Between the two end shields of a servo motor, 83 mm apart, a housing must hold the stator and lead its heat to the front. From the front joint face: the stator core is 65.08 mm across and 56 mm long, and starts 13.5 mm back. The front shield centres on a 62 mm spigot and the rear one on a 65.5 mm spigot, each 5.5 mm long with an O-ring. A 2.5 mm dowel enters each end by 6 mm at (12.4, 32.8) from the axis. Four M4 screws pass right through at (-18.5, 31.2) and its quarter turns. The outline stays within 72 mm square, and M5 mounting screws at (±26.5, ±26.5) must get past from behind, leaning outward if need be. Peak torque is 11.7 Nm, and the housing reaches 110 °C. Yearly need: 10,000.

The section is the same from end to end, so it is extruded in 6063 and sawn to 83 mm. The die forms the corner recesses, 12 mm deep, and the four 4.5 mm screw channels.

One boring sequence then cuts every seat on the same axis. The 65 mm seat is 0.08 mm under the core. Heated to 160 °C it grows 65 × 23e-6 × 140 = 0.21 mm, so the core drops in with 0.13 mm to spare and is gripped on cooling. The 62 mm front bore leaves a 1.5 mm shoulder that stops the core, and the 65.5 mm rear register lets it pass.

The wall over the core is 3.5 mm on the flats and 2.5 mm at the recess roots, where a 2.5 mm radius keeps metal. It is thinnest at the screw channels, with 1.5 mm. The dowel holes are drilled at 2.6 mm, a loose fit, since the spigots do the centring.

The model, in FreeCAD:

```python
"""Housing."""

from math import radians, tan

import FreeCAD as App
import Part
from FreeCAD import Vector

FRAME = 72
HALF = FRAME / 2
SHIELD_L = 23
HOUSING_L = 83
HOUSING_Z = -SHIELD_L
EDGE_R = 2
HOUSING_WALL = 24
HOUSING_ROOT_R = 2.5
LEAD = 0.5  # lead-in of bores and spigots
TIE_AT = (-18.5, 31.2)
TIE_HOLE_D = 4.5
FRONT_REGISTER_D = 62
REAR_REGISTER_D = 65.5
REGISTER_L = 5.5
DOWEL_AT = (12.4, 32.8)
DOWEL_HOLE_D = 2.6
DOWEL_MOUTH_D = 3.2
DOWEL_DRILL = 7.5
STATOR_D = 65
STACK_Z = -36.5
FLIP = App.Rotation(Vector(0, 1, 0), 180)


def four(x, y):
    """A point and its three copies, a quarter turn apart."""
    return [(x, y), (-y, x), (-x, -y), (y, -x)]


def slope(length, angle):
    return abs(length) * tan(radians(angle))


def turned(points):
    """A round piece about the z axis, from its half section (radius, z)."""
    corners = [Vector(r, 0, z) for r, z in points]
    face = Part.Face(Part.makePolygon(corners + corners[:1]))
    return face.revolve(Vector(0, 0, 0), Vector(0, 0, 1), 360)


def cross(z, length, half, wall, root_r, edge_r=EDGE_R):
    """The body: a square bar with a recess in each corner, from z upwards."""
    wide = Part.makeBox(2 * half, 2 * wall, length, Vector(-half, -wall, z))
    tall = Part.makeBox(2 * wall, 2 * half, length, Vector(-wall, -half, z))
    body = wide.fuse(tall).removeSplitter()

    def long_edges(shape, root):
        found = []
        for e in shape.Edges:
            c = e.CenterOfMass
            upright = abs(e.BoundBox.ZLength - length) < 0.01
            if upright and (abs(abs(c.x) - abs(c.y)) < 0.01) == root:
                found.append(e)
        return found

    body = body.makeFillet(edge_r, long_edges(body, False))
    return body.makeFillet(root_r, long_edges(body, True))


def dowel_hole(d):
    """A jig-drilled blind hole along -z, with its lead-in."""
    return turned([
        (0, 0),
        (DOWEL_MOUTH_D / 2, 0),
        (d / 2, (d - DOWEL_MOUTH_D) / 2),
        (d / 2, -DOWEL_DRILL),
        (0, -DOWEL_DRILL - slope(d / 2, 31)),
    ])


def housing_bore():
    """The bore from the rear end to the front: register, stator seat, its shoulder, register."""
    rear, seat, front = REAR_REGISTER_D / 2, STATOR_D / 2, FRONT_REGISTER_D / 2
    step, shoulder = -HOUSING_L + REGISTER_L + 1, STACK_Z - HOUSING_Z
    return [
        (rear + LEAD, -HOUSING_L),
        (rear, -HOUSING_L + 2 * LEAD),
        (rear, step),
        (seat, step + 1),
        (seat, shoulder),
        (front, shoulder),
        (front, -2 * LEAD),
        (front + LEAD, 0),
    ]


housing = cross(-HOUSING_L, HOUSING_L, HALF, HOUSING_WALL, HOUSING_ROOT_R)
for x, y in four(*TIE_AT):
    housing = housing.cut(Part.makeCylinder(TIE_HOLE_D / 2, HOUSING_L + 2, Vector(x, y, -HOUSING_L - 1)))
housing = housing.cut(turned([(0, -HOUSING_L), *housing_bore(), (0, 0)]))
for place in (
    App.Placement(Vector(*DOWEL_AT, 0), App.Rotation()),
    App.Placement(Vector(*DOWEL_AT, -HOUSING_L), FLIP),
):
    housing = housing.cut(dowel_hole(DOWEL_HOLE_D).transformed(place.toMatrix()))

result = housing
Part.show(result)
```
